Lid of an upright pressure hull at 150 m (1.5 MPa outside). All leads enter through it, and the electronics hang from it.

Datum: centre of the tube's upper end; x to the side, y aft.

- Tube: 127 mm outside, 121.5 mm seal bore, 22 mm deep.
- Four posts with M5 threads on a 144 mm circle, at 45° to the axes.
- Outside: twelve M10 × 1 lead sockets and a depth sensor (14 mm hexagons), and one M16 × 1.5 tether socket (22 mm hexagon). Each needs room for a socket spanner.
- Inside: a heat-carrying bar, 92 × 12.7 mm, across the middle along x, with M4 screws at x = ±39; it brings 55 W. Two M3 earth terminals.
- A thruster's jet, 67 mm in diameter, passes at y = 106.
- It must come off by hand tools after years in water.
- 60 a year.

The cap must seal, carry heat to the water and hold fourteen fittings, so it is aluminium 6061-T6, turned, milled and hard anodised. Threads and the seats for heat and earth stay bare.

The plate is 10 mm thick. Undrilled, it sees 1.24 × 1.5 × 61² / 10² = 69 MPa. Ports 26 mm apart leave about 60% of the metal, so roughly 115 MPa, against a yield of 276.

A 20 mm spigot carries two O-rings of 3 mm cord, squeezed by a fifth. The fittings stand at least 25 mm apart for the spanner, and their holes leave a 17 mm strip free for the heat bar.

A round flange for the posts would be 158 mm across and reach into the jet, which begins at y = 72. Four flats, 130 mm apart, keep it at 65 mm and leave the corners for the screws. Two M5 jacking threads over the tube's edge push a stuck cap out.

CAD program (FreeCAD, mm):

```python
"""Top cap, drawn upside down: z runs from the tube's upper end down into the tube, y aft. All the electronics hang from it, and lift out with it once the leads are unplugged."""

import FreeCAD as App
import Part
from FreeCAD import Vector
from math import cos, radians, sin, tan

EDGE_BREAK = 0.4  # chamfer on cut metal edges that a hand meets
HULL_D = 127
HULL_BORE = 121.5
CAP_D, CAP_FLATS, CAP_T, CAP_SPIGOT, CAP_ROOM, CAP_PCD, CAP_GROOVES = 158, 130, 10, 20, 108, 144, (4, 12)
POST_ANGLES = (45, 135, 225, 315)
JACK_ANGLES = (33, 213)
PORT_PAIRS = {"vertical": (26, -36), "surge": (13, -13.5), "inner lamp": (39, -13.5), "outer lamp": (39, 13.5), "head": (13, 13.5), "tool": (28, 36)}  # one of each pair; the other lies at -x
TETHER_PORT, TETHER_M, DEPTH_PORT = (0, 38), 16, (0, -36)
BRIDGE_SCREW = 39
EARTH_POST = (26, 23)
PITCH = {2: 0.4, 2.5: 0.45, 3: 0.5, 4: 0.7, 5: 0.8, 6: 1, 8: 1.25, 10: 1, 16: 1.5}  # fine for penetrators and sockets, the rest coarse
CLEAR = {2: 2.4, 2.5: 2.9, 3: 3.4, 4: 4.5, 5: 5.5, 6: 6.6, 8: 8.4}
UP = Vector(0, 0, 1)
DOWN = Vector(0, 0, -1)


def polar(r, angle):
    return r * cos(radians(angle)), r * sin(radians(angle))


def clearance(at, along, m, depth):
    """A clearance hole."""
    return Part.makeCylinder(CLEAR[m] / 2, depth, at, along)


def tapped(at, along, m, depth, through=False):
    """A tapped hole; blind ones are drilled deeper than the thread and end in a 140 degree point."""
    thread = Part.makeCylinder(m / 2, depth, at, along)
    if through:
        return thread
    core = m - PITCH[m]
    drilled_depth = depth + 2 * PITCH[m]
    drilled = Part.makeCylinder(core / 2, drilled_depth, at, along)
    point = Part.makeCone(core / 2, 0, core / 2 * tan(radians(20)), at + along * drilled_depth, along)
    return thread.multiFuse([drilled, point]).removeSplitter()


def half_section(*points):
    """The section of a turned piece from (diameter, z) corners."""
    corners = [Vector(d / 2, 0, z) for d, z in points]
    return Part.Face(Part.makePolygon(corners + corners[:1]))


def groove(d, root, z, width):
    return [(d, z), (root, z), (root, z + width), (d, z + width)]


def broken(d, z, way):
    """The broken edge of an outer face, in the order of rising z. way: 1 where that face begins at z, -1 where it ends."""
    return [(d - 2 * EDGE_BREAK, z), (d, z + way * EDGE_BREAK)][::way]


SIDES = (1, -1)  # signs of x for the two of a pair
CAP_HOLES = [clearance(Vector(*polar(CAP_PCD / 2, a), -CAP_T), UP, 5, CAP_T) for a in POST_ANGLES]
JACK_HOLES = [tapped(Vector(*polar(HULL_D / 2 + 0.2, a), -CAP_T), UP, 5, CAP_T, True) for a in JACK_ANGLES]  # two M5 screws bear on the tube's end and jack the cap out
SOCKET_HOLES = [tapped(Vector(s * x, y, -CAP_T), UP, 10, CAP_T, True) for x, y in PORT_PAIRS.values() for s in SIDES]
DEPTH_HOLE, TETHER_HOLE = (tapped(Vector(*at, -CAP_T), UP, m, CAP_T, True) for at, m in ((DEPTH_PORT, 10), (TETHER_PORT, TETHER_M)))
TOP_CAP_HOLES = [*CAP_HOLES, *JACK_HOLES, *SOCKET_HOLES, DEPTH_HOLE, TETHER_HOLE]
BRIDGE_TAPS = [tapped(Vector(s * BRIDGE_SCREW, 0, 0), DOWN, 4, 6.2) for s in SIDES]
EARTH_TAPS = [tapped(Vector(s * EARTH_POST[0], EARTH_POST[1], 0), DOWN, 3, 6) for s in SIDES]
CAP_FIT = HULL_BORE - 0.1
CAP_OUTLINE = [(0, -CAP_T), (CAP_D - 1.6, -CAP_T), (CAP_D, 0.8 - CAP_T), *broken(CAP_D, 0, -1), (CAP_FIT, 0), *(corner for z in CAP_GROOVES for corner in groove(CAP_FIT, HULL_BORE - 4.8, z, 4)),
               (CAP_FIT, CAP_SPIGOT - 1.5), (CAP_FIT - 1.2, CAP_SPIGOT), (CAP_ROOM + 1, CAP_SPIGOT), (CAP_ROOM, CAP_SPIGOT - 0.5), (CAP_ROOM, 0), (0, 0)]


def hull_cap(*holes):
    flat = half_section(*broken(CAP_FLATS, -CAP_T, 1), *broken(CAP_FLATS, 0, -1), (2 * CAP_D, 0), (2 * CAP_D, -CAP_T))
    flat = flat.translated(Vector(0, -CAP_FLATS / 2, 0)).extrude(Vector(0, CAP_FLATS, 0))
    cap = half_section(*CAP_OUTLINE).revolve(Vector(0, 0, 0), UP, 360)
    for angle in range(0, 360, 90):
        cap = cap.cut(flat.rotated(Vector(0, 0, 0), UP, angle))
    for hole in holes:
        cap = cap.cut(hole)
    return cap


result = hull_cap(*TOP_CAP_HOLES, *BRIDGE_TAPS, *EARTH_TAPS)
Part.show(result)
```
